An arm of a spraying drone folds at a hinge. Your part locks it straight by hand and stays on the arm when it's open.

Take x along the arm, outward from the plane where the two halves meet. Fixed half: male M40 x 1.5 from x = -19 to -10, then a 38 mm nose up to 0. Folding half: a 38 mm flange from 0 to 12 with 0.5 mm chamfers, then a 34 mm barrel, with up to 0.4 mm radius in the corner. Two screw heads on that barrel begin at x = 53. To fold, everything inward of x = 12 must be clear. The arm folds by 130 degrees, so a part 45 mm across must keep beyond x = 16, or it strikes the fixed half's thread.

Thrust bends the joint with 17.5 N m. A hand gives about 5 N m. Opened, the part mustn't rattle or slide down onto the hinge. Grit, spray, frequent use. 2,000 a year.

I treat it as a union nut: a thread at one end, an inward lip at the other that draws the flange against the nose. It is turned from 6061 and anodised; thread and lip are greased, because they rub at every fold.

It runs from x = -19 to 17, 36 mm long. Drawn back 36 mm it meets the screw heads, with its mouth at 17, clear of the hinge and, when folded, about 1 mm from the fixed half's thread. The 9 mm of thread makes six turns.

Between thread and lip a 38.15 mm bore fits closely over nose and flange, and so splints the joint against bending. The lip is 5 mm thick. A 0.5 mm chamfer on its inner edge clears the corner radius, so it bears flat on about 100 mm².

A groove in the lip, 36.5 mm across and 2 mm wide, takes a 1.5 mm O-ring. Squeezed by a sixth on the barrel, it brakes the sleeve wherever it is left. The outside is 45 mm, a good grip for a hand. It is knurled but for 4 mm at each end; the model leaves the knurl out.

The model, in CadQuery:

```python
"""Lock sleeve. A union nut: the lip draws the folding half's flange against the fixed half, and the bore splints both. The knurl, between plain end bands of 4 mm, isn't drawn."""

import cadquery as cq

EDGE = 0.5  # length of the guide bore's lead-in, and chamfer on the lip's inner edge
THREAD_D, THREAD_PITCH, THREAD_FROM, THREAD_TO = 40, 1.5, -19, -10  # M40 x 1.5, 6g in 6H when anodised; thread and lip are greased
NOSE_D = 38
FLANGE_T = 12
SOCKET_D = 34
SLEEVE_D = 45
SLEEVE_MOUTH = THREAD_FROM
SLEEVE_END = 17
SLEEVE_EDGE = 1
RELIEF_BORE, GUIDE_BORE, LIP_BORE, GUIDE_FROM = THREAD_D + 0.5, NOSE_D + 0.15, SOCKET_D + 0.15, -7.5
RING_AT = (FLANGE_T + SLEEVE_END) / 2
GROOVE_D, GROOVE_W = 36.5, 2  # squeezes it by a sixth


def lathe_section(outside, inside):
    """Half of the section, with the axis along x."""
    rows = outside + inside[::-1]
    return cq.Workplane("XY").polyline([(x, d / 2) for x, d in rows]).close()


NUT_MINOR = THREAD_D - THREAD_PITCH
GROOVE = [RING_AT + s * GROOVE_W / 2 for s in (-1, 1)]
SLEEVE_OUTSIDE = [(SLEEVE_MOUTH, SLEEVE_D - 2 * SLEEVE_EDGE), (SLEEVE_MOUTH + SLEEVE_EDGE, SLEEVE_D), (SLEEVE_END - SLEEVE_EDGE, SLEEVE_D), (SLEEVE_END, SLEEVE_D - 2 * SLEEVE_EDGE)]
SLEEVE_NUT = [(SLEEVE_MOUTH, RELIEF_BORE), (SLEEVE_MOUTH + (RELIEF_BORE - THREAD_D) / 2, THREAD_D), (THREAD_TO, THREAD_D), (THREAD_TO, RELIEF_BORE), (GUIDE_FROM, RELIEF_BORE)]
SLEEVE_GUIDE = [(GUIDE_FROM, NUT_MINOR), (GUIDE_FROM + EDGE, GUIDE_BORE), (FLANGE_T, GUIDE_BORE), (FLANGE_T, LIP_BORE + 2 * EDGE), (FLANGE_T + EDGE, LIP_BORE)]  # the lip's chamfer clears the radius at the flange's root
SLEEVE_LIP = [(GROOVE[0], LIP_BORE), *[(x, GROOVE_D) for x in GROOVE], (GROOVE[1], LIP_BORE), (SLEEVE_END, LIP_BORE)]

section = lathe_section(SLEEVE_OUTSIDE, SLEEVE_NUT + SLEEVE_GUIDE + SLEEVE_LIP)

result = section.revolve(360, (0, 0, 0), (1, 0, 0))
```
